Floor of a benchtop centrifuge, 3,000 a year. Origin: rotor axis and your underside; x right, y rear, angles from the front toward the right, in mm.

- Drum slips over it: inside radius 193.5, 4.5 holes at height 15, at ±12°, 135° and 225°. Each front hole lifts with up to 80 N.
- M4: feet, radius 172, 22° and every 90° on; bowl posts, radius 80, 60/180/300°; pressed earth studs (-35,120), (40,120).
- M6: motor isolators, radius 54, 60/180/300°.
- M3: supply (88/128,±75); resistor (-115.7,-119.9), (-94.3,-80.2); solenoid (21.9/41.9,-164), adjustable 2 in y.
- Drive board: pressed standoffs, 4.2 across, (±60,-59/-139).
- Cable ties: (76,138), (-35,-153).

From below, a 5 x 2.7 release finger sweeps x -17 to -5 at y -164. About 7 L/s of cooling air enters here. Hands lift the machine from underneath.

The brief asks for one floor that carries the drive and supply, joins the drum and lets air in. Galvanised steel of 2.66 mm, laser-cut and bent, gives the joining tabs without welding.

Four 14 mm tabs rise 22 mm inside the drum. Their outer faces lie at radius 192.8, 0.7 mm within it. At 80 N a tab's root sees 80 × 5.3 / (14 × 2.66² / 6) = 26 MPa. Cut-outs with round corners free the bend from the disc on both sides. The screw hole starts 7.4 mm above the bend, so bending leaves it round.

Air enters by 33 slots of 26 x 3.5 mm. Their 2,900 mm² pass 7 L/s at 2.4 m/s. One more such slot takes the release finger. The solenoid's holes are 5.4 mm long in y for its adjustment.

The rim and these slots have 0.3 mm broken edges underneath, where fingers lift.

CAD program (CadQuery, mm):

```python
"""Base. Here z = 0 is the bench under the feet, 22 mm below the brief's origin at the underside."""

from math import cos, radians, sin, sqrt
import cadquery as cq

THICK = 2.66
EDGE_BREAK = 0.3  # brushed onto the cut edges that a lifting hand meets
FOOT_H = 22
FOOT_R = 172
FOOT_ANGLE = 22
BASE_R = 192.5
TAB_ANGLES, TAB_W, TAB_R, TAB_Z = (-12, 12, 135, 225), 14, 192.8, 37  # the drum slips over the tabs
VENTS = [(x, y) for x in (-150, -115, 153) for y in range(-40, 41, 8)]
SUPPLY = (108, 0)
SUPPLY_HOLES = [(x, y) for x in (-20, 20) for y in (-75, 75)]
DRIVE = (0, -99)
DRIVE_HOLES = [(x, y) for x in (-60, 60) for y in (-40, 40)]
BRAKE = (-105, -100)
BRAKE_HOLES = [(-10.7, -19.85), (10.7, 19.85)]
TIES = [(76, 138), (-35, -153)]  # bars for cable ties
POST_R = 80
POST_ANGLES = (60, 180, 300)
MOUNT_R = 54
TAIL_Y = -164
PLUNGER_EYE = 32.8
PLUNGER_OUT = 6.6
TAIL_X = -7.5
SOLENOID_X = TAIL_X + PLUNGER_EYE + PLUNGER_OUT


def around(r, angles):
    return [(r * sin(radians(a)), -r * cos(radians(a))) for a in angles]


FEET = around(FOOT_R, range(FOOT_ANGLE, 360, 90))
EARTHS = [(-35, 120), (40, 120)]


def ear(width, height, t, r, corner, holes=()):
    """A bend and its leg: the outer face lies on y = 0 and rises from z = 0; the flat joins at y = t + r."""
    bend = t + r
    outer_mid = bend - bend * sqrt(0.5)
    inner_mid = bend - r * sqrt(0.5)
    leg = (
        cq.Workplane("YZ", origin=(-width / 2, 0, 0))
        .moveTo(bend, 0)
        .threePointArc((outer_mid, outer_mid), (0, bend))
        .lineTo(0, height)
        .lineTo(t, height)
        .lineTo(t, bend)
        .threePointArc((inner_mid, inner_mid), (bend, t))
        .close()
        .extrude(width)
        .edges("|Y and >Z")
        .fillet(corner)
    )
    for x, z, d in holes:
        leg = leg.cut(cq.Workplane("XZ").moveTo(x, z).circle(d / 2).extrude(2 * t, both=True))
    return leg


def notch():
    """The gap in the rim around a tab, with a round relief at each end of the bend."""
    y = 2 * THICK - TAB_R
    side, inner = TAB_W / 2 + 3, TAB_W / 2
    return (
        cq.Workplane("XY", origin=(0, y, FOOT_H - 1))
        .moveTo(-side, -10)
        .lineTo(-side, 0)
        .threePointArc((-inner - 1.5, 1.5), (-inner, 0))
        .lineTo(inner, 0)
        .threePointArc((inner + 1.5, 1.5), (side, 0))
        .lineTo(side, -10)
        .close()
        .extrude(THICK + 2)
    )


def folded_base():
    holes = ([(SUPPLY[0] + x, SUPPLY[1] + y, 3.4) for x, y in SUPPLY_HOLES] + [(BRAKE[0] + x, BRAKE[1] + y, 3.4) for x, y in BRAKE_HOLES]
             + [(DRIVE[0] + x, DRIVE[1] + y, 4.2) for x, y in DRIVE_HOLES] + [(x, y, 4) for x, y in EARTHS] + [(x, y, 4.5) for x, y in FEET]
             + [(x, y, d) for r, d in ((MOUNT_R, 6.6), (POST_R, 4.5)) for x, y in around(r, POST_ANGLES)])
    base = cq.Workplane("XY", origin=(0, 0, FOOT_H)).circle(BASE_R)
    for x, y, d in holes:
        base = base.moveTo(x, y).circle(d / 2)
    base = (
        base
        .pushPoints(VENTS + [(TAIL_X - 3, TAIL_Y)])  # the last takes the rotor key's finger, which frees the lock by hand
        .slot2D(26, 3.5)
        .pushPoints([(SOLENOID_X + x, TAIL_Y) for x in (-10, 10)])  # the solenoid is set in line with the latch
        .slot2D(5.4, 3.4, 90)
        .pushPoints([(x, y + dy) for x, y in TIES for dy in (-4.5, 4.5)])
        .slot2D(7, 3)
        .extrude(THICK)
    )
    gap = notch()
    tab = ear(TAB_W, TAB_Z + 7 - FOOT_H, THICK, THICK, 3, [(0, TAB_Z - FOOT_H, 4.5)]).translate((0, -TAB_R, FOOT_H))
    for a in TAB_ANGLES:
        base = base.cut(gap.rotate((0, 0, 0), (0, 0, 1), a))
    for a in TAB_ANGLES:
        base = base.union(tab.rotate((0, 0, 0), (0, 0, 1), a))
    return base


base = folded_base()
underside = base.faces("<Z").val()
rim = [edge for edge in underside.outerWire().Edges() if round(edge.Length(), 2) != TAB_W]
slots = [edge for wire in underside.innerWires() if wire.Length() > 50 for edge in wire.Edges()]

result = base.newObject(rim + slots).chamfer(EDGE_BREAK)
```
